The GPS mast of a drone must fold down for transport. Your part is the moving half of its hinge. Datum: the hinge pin's axis, with the mast standing up.

The pin is 2.5 mm and fixed in a fork, whose slot is 4.1 mm wide. The slot's flat floor is 4.05 mm below the pin. The fork is a round post, 10.9 mm across, that ends 3.95 mm above the pin. The mast must fold 90° to one side only, and stop by itself both upright and lying down.

A lock nut, M8 × 1.25, screws down over the fork; its thread then lies 7 to 18 mm above the pin. The mast is a 4 mm tube, bonded in, with its end 10 mm above the pin.

The head weighs about 35 g at 150 mm, so a 4 g jolt bends the hinge with 0.2 N·m. A compass rides on top: nothing magnetic. 2,000 a year.

Most of this part is round, so it is turned from aluminium 6061-T6, which is light and not magnetic. The tongue's flats are then milled.

The shank is 8 mm across and ends 20 mm above the pin. Its M8 thread covers the top 15 mm, so the nut's full 11 mm engages. The mast's socket is 4.1 mm wide and 10 mm deep, which leaves about 1.2 mm of wall under the thread.

The tongue is 4 mm thick and runs in the slot with 0.1 mm play. Its flats reach 6.5 mm above the pin, so when the mast lies down the full shank starts 1 mm outside the post.

The tongue's lower end makes both stops. It reaches 4 mm below the pin, 0.05 mm off the floor. One corner is rounded about the pin and lets the mast fold that way; the other stays square and blocks the other way. Lying down, the tongue's edge meets the floor. The pin's hole is 2.53 mm, for free turning.

The model, in FreeCAD:

```python
"""Mast hinge."""

import math
import FreeCAD as App
import Part
from FreeCAD import Vector

dowel_d = 2.5
mast_d = 4
mast_socket = 10
mast_thread = 8
shank_top = 20
tongue_t = 4
tongue_top = 6.5
mast_bore = mast_d + 0.1


def make_mast_hinge():
    """The pin's axis is Y. The tongue's square heel stands the mast upright; its round toe lets it fold toward -X."""
    r = mast_thread / 2
    hinge = Part.makeCylinder(r, r + shank_top, Vector(0, 0, -r))  # M8 above the tongue
    top_edges = [e for e in hinge.Edges if e.CenterOfMass.z > shank_top - 0.01]
    hinge = hinge.makeChamfer(0.8, top_edges)

    for y in (tongue_t / 2, -tongue_t / 2 - r):
        hinge = hinge.cut(Part.makeBox(mast_thread, r, tongue_top + r, Vector(-r, y, -r)))

    c = r * math.sqrt(0.5)
    toe = Part.Arc(Vector(0, -r, -r), Vector(-c, -r, -c), Vector(-r, -r, 0)).toShape()
    corner = Part.makePolygon([
        Vector(-r, -r, 0),
        Vector(-r - 1, -r, 0),
        Vector(-r - 1, -r, -r - 1),
        Vector(0, -r, -r - 1),
        Vector(0, -r, -r),
    ])
    profile = Part.Face(Part.Wire([toe] + corner.Edges))
    hinge = hinge.cut(profile.extrude(Vector(0, 2 * r, 0)))

    hinge = hinge.cut(Part.makeCylinder((dowel_d + 0.03) / 2, 2 * r, Vector(0, -r, 0), Vector(0, 1, 0)))
    hinge = hinge.cut(Part.makeCylinder(mast_bore / 2, mast_socket, Vector(0, 0, shank_top - mast_socket)))
    return hinge


result = make_mast_hinge()
Part.show(result)
```
